Design the seal between a robot's forearm casting and its plastic side covers. It keeps fine eggshell dust from the cables and a belt. There is one cover on each side, so we need 800 a year.

Take x along the forearm from the elbow axis and y across it. Cover and casting share an outline of arcs joined by tangents (x, y, radius; minus means hollow): (390, 0, 32), (385, 132.5, −100), (262, −355, 400), (222, −57, 100), (183, 12.5, 22), and the last four again in reverse order, with the sign of y changed. The casting's flat rim is 3.5 mm wide inside that line.

M3 screws pass at (370, ±28.5), (291, ±39.5) and (166, 0), inside steel sleeves 4.5 mm across. The sleeves hold cover and casting exactly 1 mm apart. The cover is thin ABS and must not bow between its screws. It comes off for service.

With a fixed gap of 1 mm and a cover that bends easily, the seal has to be soft. Rubber would push the ABS up between five widely spaced screws. I use closed-cell chloroprene foam, 1.5 mm thick as cut, which the sleeves let the screws squeeze by a third.

The band follows the outline and is 3.5 mm wide, like the rim below it. Round each screw it widens to an eye 9.8 mm across, trimmed at the outline so that nothing shows outside. The holes are 4.5 mm, to fit round the sleeves rather than the screws.

The outline is symmetrical about the forearm's axis, so the same piece serves left and right. It is cut from sheet with an oscillating knife, which needs no cutting die. It must not be cut by laser: hot chloroprene gives off hydrogen chloride, which is toxic and corrodes the machine.

The part in CadQuery (millimetres):

```python
"""Forearm gasket."""

import math
import cadquery as cq

FOREARM = 390
FOAM = 1.5
LIMITER_D = {3: 4.5, 4: 6}  # the steel sleeves that take a cover screw's force
CLEARANCE = {3: 3.4, 4: 4.5, 5: 5.5, 6: 6.6, 10: 11}
FOREARM_TOP = [(385, 132.5, -100), (262, -355, 400), (222, -57, 100), (183, 12.5, 22)]
FOREARM_SIDE = [(FOREARM, 0, 32), *FOREARM_TOP, *[(x, -z, r) for x, z, r in reversed(FOREARM_TOP)]]
FOREARM_RIM = 3.5
FOREARM_SCREWS = [(370, 28.5), (370, -28.5), (291, 39.5), (291, -39.5), (166, 0)]


def outline(arcs, inset=0):
    """The closed wire around arcs (x, y, radius), taken anticlockwise and joined by their tangents."""
    arcs = [(cq.Vector(x, y), r - inset) for x, y, r in arcs]
    lines = []
    for (a, ra), (b, rb) in zip(arcs, arcs[1:] + arcs[:1]):
        turn = math.atan2((b - a).y, (b - a).x) - math.acos((ra - rb) / (b - a).Length)
        out = cq.Vector(math.cos(turn), math.sin(turn))
        lines.append((a + out * ra, b + out * rb))
    start = lines[0][0]
    wire = cq.Workplane("XY").moveTo(start.x, start.y)
    for (_, end), (following, _) in zip(lines, lines[1:] + lines[:1]):
        wire = wire.lineTo(end.x, end.y).tangentArcPoint((following.x, following.y), relative=False)
    return wire.close()


screws = FOREARM_SCREWS
d = 3
thick = FOAM

outside = outline(FOREARM_SIDE).extrude(thick)
inside = outline(FOREARM_SIDE, FOREARM_RIM).extrude(thick)
bosses = cq.Workplane("XY").pushPoints(screws).circle(CLEARANCE[d] / 2 + 3.2).extrude(thick)
holes = cq.Workplane("XY").pushPoints(screws).circle(LIMITER_D[d] / 2).extrude(thick)

result = outside.cut(inside.cut(bosses)).cut(holes)
```
